Under the clear front of a glove box there is an open gap, 30 mm high, in which two gear motors hang. Design the panel that hides it.

Datum: the cabinet's centreline and the bench top. The panel lies on the cabinet's flat front, 880 mm wide, made up of the clear pane from 30 mm up and the ends of two side walls. Two port rings stand on the same front, centred at ±235 and 216 up. Each has an oval flange 236 wide and 306 high. Toward the centreline each ring has a wing reaching to ±83, its lower edge 112 up. Outward, hinge lugs reach to ±371, lower edge 125 up. Retaining tabs on the trolley stand 10 mm in front of the pane. No load but wiping, with detergent or dilute bleach. One per cabinet, 100 a year.

This is a cover, so it should be flat, light and cheap to cut: one piece of 4 mm ABS sheet, routed to outline and cemented to the front. It leaves 6 mm to the retaining tabs.

It runs the full 880 mm and starts 1 mm above the bench, so it doesn't bear on the trolley. The plain strip reaches 63 mm up, which covers the 30 mm gap and leaves a broad band on the pane for cement.

Around each port it follows the ring. An oval cut-out clears the flange by 2 mm. Shoulders rise beside it to 109 mm under the wing and 123 mm under the hinge lugs, leaving 3 and 2 mm. Their side edges line up with the ring's at 83 and 371 mm, so panel and ring read as one shape. Radii of 18 mm join shoulders and strip, and a router cuts them in one pass.

CAD program (build123d, mm):

```python
"""Apron, drawn lying flat: x from the cabinet's centreline, y up from the bench top, z forward from the pane."""

from build123d import *

CHAMBER_W = 880
APRON_T, APRON_H, SHOULDER_H = 4, 63, 123
PORT_X, PORT_Z, STRAIGHT = 235, 216, 70
FLANGE_R = 118
HINGE_X = -123
HEEL = 13
KNOB_X, KNOB_Y, WING_R = 130, 82, 22
UP = (0, 0, 1)
CUT = Mode.SUBTRACT


def rect(x0, x1, y0, y1, r=0, mode=Mode.ADD):
    with Locations(((x0 + x1) / 2, (y0 + y1) / 2)):
        RectangleRounded(abs(x1 - x0), abs(y1 - y0), r, mode=mode) if r else Rectangle(abs(x1 - x0), abs(y1 - y0), mode=mode)


def oval(r, mode=Mode.ADD):
    SlotCenterToCenter(STRAIGHT, 2 * r, rotation=90, mode=mode)


def blend(sketch, r, *points):
    """Rounds the corners of a sketch that lie nearest to the points."""
    fillet([sketch.vertices().sort_by_distance((*p, 0))[0] for p in points], r)


with BuildPart() as p:
    with BuildSketch() as s:
        rect(0, CHAMBER_W / 2, 1, APRON_H)
        edges = PORT_X - KNOB_X - WING_R, PORT_X - HINGE_X + HEEL
        rect(*edges, 1, SHOULDER_H)
        blend(s, 18, *[(x, APRON_H) for x in edges])
        with Locations((PORT_X, PORT_Z)):
            oval(FLANGE_R + 2, CUT)
        rect(0, PORT_X, PORT_Z - KNOB_Y - WING_R - 3, PORT_Z, mode=CUT)
        mirror(about=Plane.YZ)
    extrude(amount=APRON_T, dir=UP)

result = p.part
```
